Hirers of a small mapping aircraft open this lid by hand at every battery change, and it must lie flush with the foam body so that it neither catches the air nor lifts at 20 m/s, where suction is about 1 N. Its opening measures 106 x 38.5 mm at a ledge and widens upward by 1.5 degrees a side; the body's curved top is about 8 mm above the ledge at the front edge and 11 mm at the rear, and finger notches in the body reach below the ledge at the middle of both long edges. A mated battery connector, 24 x 16 mm with its middle 8 mm left of the lid's, stands 0.7 mm above the ledge and may rise another 3 mm as the pack swells. Dust and dry grass are usual, and 300 lids are needed a year.

A lid that is dropped, trodden on and pushed home without care should give and spring back, so it is EPP bead foam, steam moulded. Its sides follow the opening's 1.5 degree taper with 0.2 mm of play each. The taper centres the lid and also frees it from the mould. The top follows the body's curve.

The underside has a recess 80 x 22 mm and 3.8 mm deep. That leaves about 3 mm over the connector for a swollen pack, and still nearly 5 mm of foam above the recess at the thinnest place.

There is no hinge or latch to break. Each end has an open seat for a 10 x 4 x 2 mm magnet, which meets its partner in the body's end wall. The lid's magnets are glued first, against the tops of their seats. Their partners follow, against the tops of theirs and with the lid in place, so that the faces meet. The opening also takes a lid turned half round, which then stands about 3 mm proud at the front edge and catches the air. Both magnets in the lid are therefore glued with their north poles toward its left end: in a turned lid like poles face each other. If they lay level, they could push such a lid down onto the ledge as easily as up. The lid's seats therefore reach 5 mm above the ledge and the body's 4 mm, so that the lid's magnets lie 1 mm above their partners: they draw the lid down when it is the right way round, and push it up when it is turned. About 4 mm of foam is left over them. Each lid is tried turned once the glue has set, which shows up a magnet glued the wrong way. The hold against 1 N of suction is to be tested.

The model, in CadQuery:

```python
"""Battery hatch, drawn where it lies in the aircraft: x to the left from the middle, y aft, z up from the belly.

The ledge is at z = 50.5 and the lid's middle at x = 0, y = 65."""

import math
import cadquery as cq

DRAFT = 1.5
POD_HALF = 69
ABOVE_DECK = 66
DECK = [(3, 44), (9, 50), (18, 53.5), (30, 56), (48, 58.5), (85, 61.5), (120, 63), (140, 62.9), (158, 61.5)]
DECK_SLOPE = 6.5
FIREWALL_Y = 354
BATTERY_Y = 65
PLUG_RECESS = (80, 22, 3.8)
LID = (106, 38.5)
LID_Z = 50.5
LID_PLAY = 0.2
LID_MAGNET = (2, 10, 4)  # north poles toward +x; the partners are glued in with the hatch in place, so that each pair meets
MAGNET_LIFT = 1  # of the hatch's magnets above their partners, which draws the hatch down and pushes a turned one up


def tan(degrees):
    return math.tan(math.radians(degrees))


def deck_z(y):
    """Height of the flat, sloping rear deck."""
    return DECK[-1][1] - (y - DECK[-1][0]) * tan(DECK_SLOPE)


def rect(wide, long, radius=0):
    plan = cq.Sketch().rect(wide, long)
    return plan.vertices().fillet(radius).reset() if radius else plan


def drafted(plan, x, y, z_from, z_to):
    """A pocket or boss that has the plan's size at z_from and narrows toward z_to."""
    return cq.Workplane("XY", origin=(x, y, z_from)).placeSketch(plan).extrude(z_to - z_from, taper=DRAFT)


def deck_profile():
    """All that lies under the deck line."""
    end = FIREWALL_Y + 5
    return (
        cq.Workplane("YZ")
        .moveTo(*DECK[0])
        .spline(DECK[1:], includeCurrent=True)
        .lineTo(end, deck_z(end))
        .lineTo(end, 0)
        .lineTo(DECK[0][0], 0)
        .close()
        .extrude(POD_HALF + 10)
        .mirror("YZ", union=True)
    )


def lid_plan(less=0):
    """The battery hatch's opening at the height ABOVE_DECK."""
    return rect(LID[0] + 0.8 - 2 * less, LID[1] + 0.8 - 2 * less, 2 - less)


def lid_body():
    """The battery hatch, flush with the deck."""
    return drafted(lid_plan(LID_PLAY), 0, BATTERY_Y, ABOVE_DECK, LID_Z).intersect(deck_profile())


# Seats of the magnets, and the recess over the battery's plug
magnet = drafted(
    rect(5, LID_MAGNET[1] + 0.5),
    LID[0] / 2 - LID_MAGNET[0] + 2.3,
    BATTERY_Y,
    LID_Z - 1,
    LID_Z + LID_MAGNET[2] + MAGNET_LIFT,
)
plug = drafted(rect(*PLUG_RECESS[:2], 3), 0, BATTERY_Y, LID_Z - 1, LID_Z + PLUG_RECESS[2])

result = lid_body().cut(magnet).cut(magnet.mirror("YZ")).cut(plug)
```
